Behind the sweeping roller of a floor robot, a flexible lip must stop dirt from being thrown out under the rear edge of the suction mouth. Measure from that edge and from the floor.

- The guard offers a flat seat, facing down, 4.2 mm above the floor. It runs 3 mm back from the edge and is 143.2 mm long.
- The roller's axis is 15 mm ahead of the edge and 21 mm up, and its bristles sweep a radius of 22.2 mm. The lip must not touch them.
- It should come close to a hard floor without dragging, and give way over rugs and joints.
- It meets water, grit and kitchen grease.

The section is the same all along, so I extrude it and cut it to 143.2 mm; no mould is needed. Nitrile rubber stands up to grease and water.

A foot 1.2 mm thick is glued to the seat. From it a blade leans forward and down to a tip 3 mm ahead of the edge and 0.4 mm above the floor. That gap is small enough to turn back most grit, and a flat hard floor does not wear the tip.

The blade thins from about 1.4 mm at the root to 0.7 mm at the tip, so the tip bends first when it meets a rug. The tip is 23.8 mm from the roller's axis, 1.6 mm clear of the bristles. The tightest place is the top of the blade's front face, at 22.4 mm, where 0.2 mm is left.

The part in build123d (millimetres):

```python
"""Guard lip, drawn where it sits in the robot: the floor is z = 0, the mouth's rear edge is y = 42, and -y is forward."""

from math import acos, sin, tan
from build123d import *

DRAFT = 0.6
MOUTH = (-69.5, 73.7, 5.4, 42)
GUARD_Z = 3.6


def outline(*corners):
    """A face through (x, y) corners; a third number rounds that corner."""
    ends, edges = [], []
    for before, (x, y, *r), after in zip(corners[-1:] + corners[:-1], corners, corners[1:] + corners[:1]):
        p = Vector(x, y)
        if not r or not r[0]:
            ends.append((p, p))
            continue
        u, v = ((Vector(*q[:2]) - p).normalized() for q in (before, after))
        half = acos(u.dot(v)) / 2
        ends.append((p + u * (r[0] / tan(half)), p + v * (r[0] / tan(half))))
        edges.append(Edge.make_three_point_arc(ends[-1][0], p + (u + v).normalized() * (r[0] / sin(half) - r[0]), ends[-1][1]))
    edges += [Edge.make_line(a[1], b[0]) for a, b in zip(ends, ends[1:] + ends[:1]) if (a[1] - b[0]).length > 1e-6]
    return facing_up(Face(Wire(edges)))


def facing_up(face):
    return face if face.normal_at().Z > 0 else -face


def one(shape):
    return facing_up(max(shape.faces(), key=lambda f: f.area))


def prism(face, z0, z1, draft=DRAFT, on=Plane.XY):
    """The face extruded from z0 to z1 of a plane, narrowing toward z1 by the draft."""
    solid = Solid.extrude(Pos(0, 0, z0) * one(face), (0, 0, z1 - z0))
    if draft:
        walls = [f for f in solid.faces() if abs(f.normal_at().Z) < 0.5]
        solid = solid.draft(walls, Plane(origin=(0, 0, z0), z_dir=(0, 0, z1 - z0)), draft)
    return solid.moved(on.location)


def listed(faces):
    return faces if isinstance(faces, list) else [faces]


def rise(faces, z0, z1, draft=DRAFT, on=Plane.XY):
    add([prism(f, z0, z1, draft, on) for f in listed(faces)])


SIDE = Plane.YZ  # sketches in (y, z), extruded along x
LIP = [(MOUTH[3] + y, z) for y, z in ((-3, 0.4), (-2.1, 0.4), (0.6, GUARD_Z - 0.6), (3, GUARD_Z - 0.6), (3, GUARD_Z + 0.6), (-0.2, GUARD_Z + 0.6))]

with BuildPart() as lip:
    rise(outline(*LIP), MOUTH[0], MOUTH[1], 0, SIDE)

result = lip.part
```
